For a robotic mower's cutter: the spinning disc that carries three swinging blades.
- Datum: disc axis; z = 0 is the underside of the blades.
- Hub above: flat seat of 44 at z = 9, a 16 mm pilot down to z = 6, three M4 threads on a 32 circle. The hub's own screw head reaches down to z = 0.9.
- Disc screws: M4 from below, 4.1 high with their washers. Neither these heads nor the hub's may drag in the grass.
- Blades: 35 × 18 × 0.6 with a 6.3 hole 9 mm from the end, on M4 shoulder screws with a 1 mm shoulder. The tips must reach 130 mm radius.
- Guard above: z = 16.
- 2,800 rpm; each blade pulls outward with 24 N and may strike stones.
- Wet grass; 20,000 a year.

With the blade's corners at 130 mm, the pivots lie at √(130² − 9²) − 26 = 103.7 mm. The disc is 112 in radius, just enough to surround them.

PA6-GF30 is tough under knocks and light to stop, and moulding brings all the ribs at no extra step. The disc is dished: 1 mm above the blades' plane outside, and 6 mm in the middle. The heads of the disc's screws hide in that hollow, and the hub's screw all but 0.1 mm of its head; only the three blade screws reach below the blades.

The wall is 3 mm. Six radial ribs and a raised rim stiffen the top, and three of the ribs run to the pivots. There, 11 mm bosses hold brass inserts 8 long. Each ends flush below, so the blade screw's shoulder seats on metal and the blade keeps 0.4 mm of play to swing. The blade's 24 N over 5 × 8 mm is a mean of 0.6 MPa in the plastic. It pulls 4.7 mm below the insert's middle, so the lower edge bears 0.6 × (1 + 6 × 4.7 / 8) = 2.7 MPa from it. The blade screw weighs 2.5 g, as much as the blade, and pulls with another 22 N, 4.3 mm below the middle: 0.55 × (1 + 6 × 4.3 / 8) = 2.3 MPa more. Together that is 5 MPa, which is still little. The centre hole has 0.2 of play on the pilot.

CAD program (build123d, mm):

```python
"""Disc. The dished blade disc. Heights are 60 more than in the brief: the underside of the blades is at z = 60 here."""

import math
from build123d import *

CUT = Mode.SUBTRACT
DRAFT = 1.0  # of bosses, ribs and pockets
CUT_R = 130
BLADE = (35, 18, 0.6)
BLADE_EYE = 9
PIVOT_R = round(math.sqrt(CUT_R ** 2 - (BLADE[1] / 2) ** 2) - BLADE[0] + BLADE_EYE, 1)
DISC_R, DISC_Z, DISC_HUB_Z, DISC_T, DISC_PCD, INSERT_L = 112, 61, 66, 3, 32, 8
HUB_PILOT = 16


def tan(degrees):
    return math.tan(math.radians(degrees))


def mitres(points, closed=False):
    """At each point of an anticlockwise line, the shift that moves the line outward by 1."""
    spots = [Vector(*p[:2]) for p in points]
    ways = [(b - a).normalized() for a, b in zip(spots, spots[1:] + spots[:closed])]
    outs = [Vector(w.Y, -w.X) for w in ways]
    pairs = zip(outs[-1:] + outs, outs) if closed else zip(outs[:1] + outs, outs + outs[-1:])
    return [(a + b) / (1 + a.dot(b)) for a, b in pairs]


def outline(corners, grow=0.0, z=0.0):
    """The anticlockwise wire through corners (x, y) or (x, y, radius), moved outward by grow."""
    spots = [Vector(c[0], c[1], z) + m * grow for c, m in zip(corners, mitres(corners, True))]
    turns = []
    for k, p in enumerate(spots):
        a, b = (spots[k - 1] - p).normalized(), (spots[(k + 1) % len(spots)] - p).normalized()
        r = corners[k][2] if len(corners[k]) > 2 else 0
        r = r and max(r + (grow if b.cross(a).Z > 0 else -grow), 0.3)
        half = math.acos(max(-1, min(1, a.dot(b)))) / 2
        turns.append((p + a * (r / math.tan(half)), p + (a + b).normalized() * (r / math.sin(half) - r), p + b * (r / math.tan(half))) if r else (p,))
    edges = []
    for here, there in zip(turns, turns[1:] + turns[:1]):
        edges += [Edge.make_three_point_arc(*here)] if len(here) == 3 else []
        edges.append(Edge.make_line(here[-1], there[0]))
    return Wire(edges)


def rect(length, width, r=0, x=0, y=0):
    return [(x + a * length / 2, y + b * width / 2, r) for a, b in ((1, -1), (1, 1), (-1, 1), (-1, -1))]


def sketch(corners, plane=Plane.XY, grow=0.0):
    return plane * Face(outline(corners, grow))


def drafted(corners, z0, z1, grow=0.0, draft=DRAFT, plane=Plane.XY):
    """A prism that has its size at z0 and narrows toward z1."""
    return Solid.make_loft([plane * outline(corners, grow, z0), plane * outline(corners, grow - abs(z1 - z0) * tan(draft), z1)], ruled=True)


def turned(corners, mode=Mode.ADD):
    """Adds or cuts the body of revolution of a half section (r, z), at the current locations."""
    add(Solid.revolve(sketch(corners, Plane.XZ), 360, Axis.Z), mode=mode)


def peg(d, z0, z1, mode=Mode.ADD, draft=DRAFT):
    """Adds or cuts a round boss, d across at z0 and narrowing toward z1, at the current locations."""
    r0, r1 = d / 2, d / 2 - abs(z1 - z0) * tan(draft)
    (low, lower), (high, upper) = sorted([(z0, r0), (z1, r1)])
    at = Plane.XY.offset(low)
    add(Solid.make_cone(lower, upper, high - low, at) if draft else Solid.make_cylinder(r0, high - low, at), mode=mode)


def rod(d, z0, z1, mode=Mode.ADD):
    peg(d, z0, z1, mode, 0)


HUB_SEAT = DISC_HUB_Z + DISC_T

under = [(HUB_PILOT / 2 + 0.1, DISC_HUB_Z), (34, DISC_HUB_Z), (74, DISC_Z), (DISC_R, DISC_Z)]
with BuildPart() as disc:
    turned([*under, (DISC_R - 0.1, DISC_Z + 6), (DISC_R - 2.3, DISC_Z + 6), *[(min(r, DISC_R - 2.4), z + DISC_T) for r, z in reversed(under)]])
    with PolarLocations(0, 6):
        add(drafted(rect(DISC_R - 47, 2, 0, (DISC_R + 43) / 2), DISC_Z + 1, DISC_Z + 7.5))
    turned([(0, DISC_Z - 1), (74, DISC_Z - 1), *under[2:0:-1], (0, DISC_HUB_Z)], CUT)
    with PolarLocations(PIVOT_R, 3):
        peg(11, DISC_Z + 1, DISC_Z + INSERT_L + 1)
        rod(5, DISC_Z, DISC_Z + INSERT_L + 1, CUT)  # the insert ends flush, so the screw's shoulder bears on brass
    with PolarLocations(DISC_PCD / 2, 3, 60):
        rod(4.4, DISC_HUB_Z - 1, HUB_SEAT + 1, CUT)

result = disc.part
```
